Needed: a still connection that leads vacuum into a turning hollow spindle, on each of four nozzle slides of a placement head.

- Datum: spindle axis and the motor's flat back; z up, in mm.
- The spindle, 5 in diameter, rises 9 above the motor and must not be touched.
- A seal ring, 9 in diameter and 5 long, runs on the spindle. It needs 0.3 of play to each side and 0.1 endways, and a flat seat above it.
- The slide's flat face lies 11.5 behind the axis, with M2 threads at x ±6.5, z 8.
- An M5 push-in fitting with a 4 mm thread enters from above, on the axis.
- The next unit stands 21.3 to the side.
- Vacuum 80 kPa; the slide moves at up to 20 m/s², so mass counts.
- 800 a year.

The block has to be airtight, light and square to the spindle, which suits a small milled block of aluminium, left bare. It is 18 mm wide, so 3.3 mm stays free to its neighbour.

From below, a 9.6 mm counterbore, 5.1 mm deep, gives the ring its play. The motor's back closes it, so no cover is needed. Above it, a 5.8 mm bore clears the spindle by 0.4 mm all round and ends 2 mm over its tip. The fitting's hole runs down into that bore, so the air takes a straight path.

Two screws pass from front to back at z 8. There they lie 1.7 mm above the counterbore and leave 2.4 mm of wall to the bore, so neither leaks. The 20 mm height leaves ample metal for the fitting's thread above the bore.

The part in OpenSCAD (millimetres):

```openscad
// Swivel block. Leads the vacuum into the turning spindle; the seal floats between its counterbore and the motor's back.

$fn = 96;

eps = 0.01;
SIDES = [-1, 1];
CLEAR_2 = 2.4;
NOZZLE_Y = -27;
Z_BLOCK_H = 10;
SLIDE_T = 5.5;
SLIDE_Y = -Z_BLOCK_H - SLIDE_T;
SPINDLE_D = 5;
SWIVEL_W = 18;
SWIVEL_H = 20;
SWIVEL_FRONT = 8;
SWIVEL_SCREW = [6.5, 8];
GAP_RING_D = 9;
GAP_RING_L = 5;
GAP_RING_FLOAT = [0.3, 0.1];
EDGE_BREAK = 0.3;

SWIVEL_L = SWIVEL_FRONT + SLIDE_Y - NOZZLE_Y;

// A cutter that enters a face at z = 0 and runs along +z.
module hole(d, depth, lead_in = 0) {
    translate([0, 0, -eps])
        cylinder(d = d, h = depth + eps);
    if (lead_in > 0)
        translate([0, 0, -eps])
            cylinder(r1 = d / 2 + lead_in + eps, r2 = d / 2, h = lead_in + eps);
}

module swivel() {
    difference() {
        translate([-SWIVEL_W / 2, -SWIVEL_FRONT, 0])
            cube([SWIVEL_W, SWIVEL_L, SWIVEL_H]);

        hole(GAP_RING_D + 2 * GAP_RING_FLOAT[0], GAP_RING_L + GAP_RING_FLOAT[1], EDGE_BREAK);
        hole(SPINDLE_D + 0.8, 11);
        hole(5, SWIVEL_H + eps);

        for (s = SIDES)
            translate([s * SWIVEL_SCREW[0], -SWIVEL_FRONT, SWIVEL_SCREW[1]])
                rotate([-90, 0, 0])
                    hole(CLEAR_2, SWIVEL_L + eps);
    }
}

swivel();
```
